- Joins a 38 mm motor to four posts in a shaking tool. 800 a year.
- Datum: the motor's axis and its front face.
- Motor: a centring boss 14 mm across and 1.5 mm high, and four M3 threads, 6 mm deep, on a 24 mm circle at 0°, 90°, 180° and 270°.
- Posts: M3 studs at ±11.5 mm across and ±8.3 mm up. They enter from the front, each over a washer 6 mm across, and reach to 0.5 mm from the motor's face.
- The posts' washers lie 4 mm in front of the motor's face.
- A tray lies 22 mm above the axis.
- The 0.35 kg motor shakes with about 30 N per post. The studs are screwed in firmly and may come out at service.

Two screw patterns share one small plate, and the studs reach only 3.5 mm into it. That settles the material: 7075-T6 holds short M3 threads better than 6061 when they are used again.

The plate is 4 mm thick, as the washers' position asks. I mill it as a 37 mm square with 4 mm corner chamfers. It stays just inside the motor's diameter across the flats and 3.5 mm under the tray.

The 14 mm bore takes the motor's boss, with a lead-in on the motor side. The boss centres the motor, so the four screw holes can be a plain 3.4 mm. They are countersunk on the front for M3 × 8 screws, which puts 4 mm of thread in the motor and leaves the front flush. Between each 6.7 mm countersink and the nearest washer nearly 2 mm remains.

The part in CadQuery (millimetres):

```python
"""Motor plate."""

from math import cos, radians, sin
import cadquery as cq

LEAD_IN = 0.5
M3 = 3
M3_CLEAR = 3.4
M3_SINK = 6.72  # head of ISO 10642 M3
POST_Y = 11.5
POST_DZ = 8.3
POST_PLACES = [(y, z) for y in (-POST_Y, POST_Y) for z in (-POST_DZ, POST_DZ)]
PLATE_W, PLATE_T, PLATE_CORNER = 37, 4, 4
MOTOR_PILOT_D = 14
MOTOR_PCD = 24
MOTOR_HOLES = [(MOTOR_PCD / 2 * cos(radians(a)), MOTOR_PCD / 2 * sin(radians(a))) for a in range(0, 360, 90)]

plate = (
    cq.Workplane("XY")
    .rect(PLATE_W, PLATE_W)
    .extrude(PLATE_T)
    .edges("|Z")
    .chamfer(PLATE_CORNER)
    .faces(">Z")
    .workplane(origin=(0, 0, PLATE_T))
    .hole(MOTOR_PILOT_D)
    .faces("<Z")
    .edges("%CIRCLE")
    .chamfer(LEAD_IN)
    .faces(">Z")
    .workplane(origin=(0, 0, PLATE_T))
    .pushPoints(POST_PLACES)
    .hole(M3)
    .faces(">Z")
    .workplane(origin=(0, 0, PLATE_T))
    .pushPoints(MOTOR_HOLES)
    .cskHole(M3_CLEAR, M3_SINK, 90)
)

result = plate
```
